We need the panel that carries the contents of a kitchen drawer, 5 kg of cutlery or linen spread over it. Three drawers a dresser means 120 a year.

Take the drawer front's outer face as zero. The sides' inner faces are 589 mm apart. Sides and front have grooves 6 mm deep, whose lower edge is 12 mm above the drawer's underside; they will be cut 0.2 mm higher than your panel is thick. The front's groove ends at 16 mm. The drawer back stands on top of the panel, from 460 to 476 mm, and can take screws from below.

The panel has to slide in from the rear after the box is glued. Stop blocks 10 mm high pass beneath it, 200 mm either side of the middle, when the drawer is taken out.

Solid wood this wide would swell in its grooves and push the sides apart if its grain ran front to back, and would need slotted screw holes at the back if it ran side to side, so the panel is plywood.

It is 6 mm thick. Even counted as a strip supported only at front and back, 438 mm apart, it sags less than 1 mm under 50 N. At 4 mm it would sag over three times as much.

The grooves' bottoms are 601 apart, and the panel is 600 wide, so it slides in dry. It is 460 long, from the bottom of the front groove to the rear face of the drawer back.

Three 2.5 by 16 screws hold it up to the back, in the middle and 200 either side. The outer two pass straight over the stop blocks with only 2 mm to spare, so all three are countersunk flush. The sheet is cut square and drilled.

The model, in CadQuery:

```python
"""Drawer bottom."""

import cadquery as cq


def row(count, pitch):
    return [(k - (count - 1) / 2) * pitch for k in range(count)]


T = 22  # thickness of the drawer front
HOUSING = 6
SMALL_SCREW = (2.5, 16)
CLEAR = {4.5: 5, 4: 4.5, 3: 3.5, 2.5: 2.8}
WIDTH = 2080
STILE_W = 70
DIVIDER_W = 34
OPEN_W = WIDTH - 2 * STILE_W
DRAWER_PITCH = (OPEN_W + DIVIDER_W) / 3
DRAWER_GAP = 1.5
DRAWER_W = DRAWER_PITCH - DIVIDER_W - 2 * DRAWER_GAP
SIDE_T = 16
DRAWER_BACK_Y = 460
BOTTOM_T = 6
BOTTOM_SCREW_X = row(3, 200)
BOX_W = DRAWER_W - 2 * SIDE_T + 2 * HOUSING

bottom = (
    cq.Workplane("XY", origin=(0, T - HOUSING, 0))
    .box(
        BOX_W - 1,
        DRAWER_BACK_Y + SIDE_T - (T - HOUSING),
        BOTTOM_T,
        centered=(True, False, False),
    )
    .faces("<Z")
    .workplane(origin=(0, DRAWER_BACK_Y + SIDE_T / 2, 0))
    .pushPoints([(x, 0) for x in BOTTOM_SCREW_X])
    .cskHole(CLEAR[SMALL_SCREW[0]], 2 * SMALL_SCREW[0], 90)
)

result = bottom
```
